The hollow underside of a robot's arm needs a removable closure that keeps dirt out and opens for greasing the elbow. It lies in a recess 3 mm deep, bounded by arcs of 79 mm radius about the shoulder axis and 57 mm about the elbow axis, 425 mm further on, and by their tangents; a straight edge 90 mm from the shoulder ends it, with 11 mm corners. M3 threads stand at (97, ±68.5), (160, −65), (228, 61.5), (296, −58), (368, ±36) and (476, 0), in mm from the shoulder axis along and across the arm. The arm sweeps over the robot's base with only 2 mm between them. It carries no load, works in a dry hall, and 500 a year are wanted.

With 2 mm between arm and base, nothing may hang below the arm. The plate is therefore 3 mm thick, as deep as its recess, and its M3 screws are countersunk: the cones go 1.75 mm deep and leave 1.25 mm of sheet under the heads.

I take 5052 sheet, cut by laser, with the edge broken on the mill and painted. It is light, and the plate bears nothing. The outline follows the recess with a gap of 0.4 mm all round, for the paint and for the scatter of the eight threads. The straight end has corners of 7.6 mm radius. The 10.6 mm that would match the recess's 11 mm would leave only 0.23 mm between the edge and the countersinks of the two screws there, and breaking the edge would cut into them; 7.6 mm leaves 1.5 mm. I ask the arm's designer to mill the recess's corners to 8 mm instead of 11, which keeps the gap; in corners of 11 mm the plate would foul by 1 mm. No screw stands within 50 mm of the elbow axis, where the grease port lies behind the plate.

The part in CadQuery (millimetres):

```python
"""Belly plate. Closes the arm's underside"""

import math
import cadquery as cq

ARM_L = 425
CLEAR = {3: 3.4, 4: 4.5, 5: 5.5, 6: 6.6}
SINK = {3: 6.9, 4: 9.2}  # countersinks for ISO 10642 heads
ARM_R1 = 83
ARM_R2 = 61
BELLY_T, BELLY_INSET, BELLY_GAP, BELLY_START = 3, 4, 0.4, 90
BELLY_SCREWS = [(160, -65), (296, -58), (228, 61.5), (368, 36), (368, -36), (97, 68.5), (97, -68.5), (ARM_L + 51, 0)]


def polar(r, degrees):
    return r * math.cos(math.radians(degrees)), r * math.sin(math.radians(degrees))


def link_outline(length, r1, r2):
    """Two round ends and their tangents."""
    a = math.degrees(math.acos((r1 - r2) / length))
    (x1, y1), (x2, y2) = polar(r1, a), polar(r2, a)
    return (
        cq.Workplane("XY")
        .moveTo(x1, y1)
        .threePointArc((-r1, 0), (x1, -y1))
        .lineTo(length + x2, -y2)
        .threePointArc((length + r2, 0), (length + x2, y2))
        .close()
    )


def belly_blank(inset, thickness):
    start = BELLY_START + inset - BELLY_INSET
    waste = (
        cq.Workplane("XY")
        .box(300, 300, thickness, centered=(False, True, False))
        .translate((start - 300, 0, 0))
    )
    return (
        link_outline(ARM_L, ARM_R1 - inset, ARM_R2 - inset)
        .extrude(thickness)
        .cut(waste)
        .edges("|Z")
        .edges("<X")
        .fillet(8 - inset + BELLY_INSET)  # 8 in the recess; larger corners would come too near the countersinks
    )


plate = belly_blank(BELLY_INSET + BELLY_GAP, BELLY_T)

# The underside's workplane has its y axis along -Y
underside = cq.Plane(origin=(0, 0, 0), xDir=(1, 0, 0), normal=(0, 0, -1))
plate = (
    plate.copyWorkplane(cq.Workplane(underside))
    .pushPoints([(x, -y) for x, y in BELLY_SCREWS])
    .cskHole(CLEAR[3], SINK[3], 90)
)

result = plate
```
